Each robot arm turns on a shaft and is held by a friction brake. This part turns with the shaft, presses one of the brake's linings, and ends the arm's swing, which runs from hanging straight down to 145 degrees forward and up. Two per robot, 300 a year; left and right should share one part.

From the shaft's axis:
- Shaft: 12 mm, with two flats 8.95 mm apart, parallel to the arm's length. The part must slide along it.
- Lining: 48 mm outside, 24 mm bore, 1.5 mm thick, bonded to the fixed housing.
- Other side: disc springs, 25 mm across, press with 710 N.
- Stop: a fixed 6 mm dowel at 32 mm radius, straight above the axis, reaching 5 mm past the lining's face.
- A frame tube passes 50 mm above the axis.

At the stop, a visitor may push 40 N at the arm's end, 309 mm out. Count all 12.4 N m on this part.

The flats decide the thickness. At 12.4 N m, pressure builds toward the ends of each 8 mm flat. In a 9.53 mm plate its peak is about 122 MPa; half the thickness would double it. I take 42CrMo4, laser cut the outline with the slot undersize, and broach the slot to 9.0 mm. The washer then slides with 0.05 mm of room, which gives about 0.7 degrees of play.

The disc is 52 mm across, so it covers the whole 48 mm lining and still clears the dowel by 3 mm.

Two lugs, 12 mm wide, reach out to 38 mm. Their stop faces stand 3 mm off the radial lines, which is the dowel's radius, so its centre travels exactly 145 degrees between them. The dowel pushes with 12.4 / 0.032 = 388 N, little for a lug of that size.

The profile runs straight through, so the washer turned over serves the other arm.

The part in build123d (millimetres):

```python
"""Keyed washer; x points along the arm. Its two lugs meet the stop pin at the ends of the arm's range."""

from build123d import *

SLAB = 9.53
ARM_RANGE = 145
SHAFT_D = 12
SHAFT_FLATS = 8.95
STOP_D = 6
KEYED_D, KEYED_LUG, KEYED_SLOT = 52, (38, 12), (SHAFT_D + 0.1, SHAFT_FLATS + 0.05)  # lug: reach, width; the slot is broached

reach, width = KEYED_LUG
with BuildPart() as washer:
    with BuildSketch() as outline:
        Circle(KEYED_D / 2)
        for angle, side in ((180, -1), (180 + ARM_RANGE, 1)):
            with Locations(Rot(0, 0, angle) * Pos(reach / 2, side * (STOP_D + width) / 2)):
                Rectangle(reach, width)
        fillet(outline.vertices(), 2)
        Rectangle(*KEYED_SLOT, mode=Mode.SUBTRACT)
    extrude(amount=SLAB)

result = washer.part
```
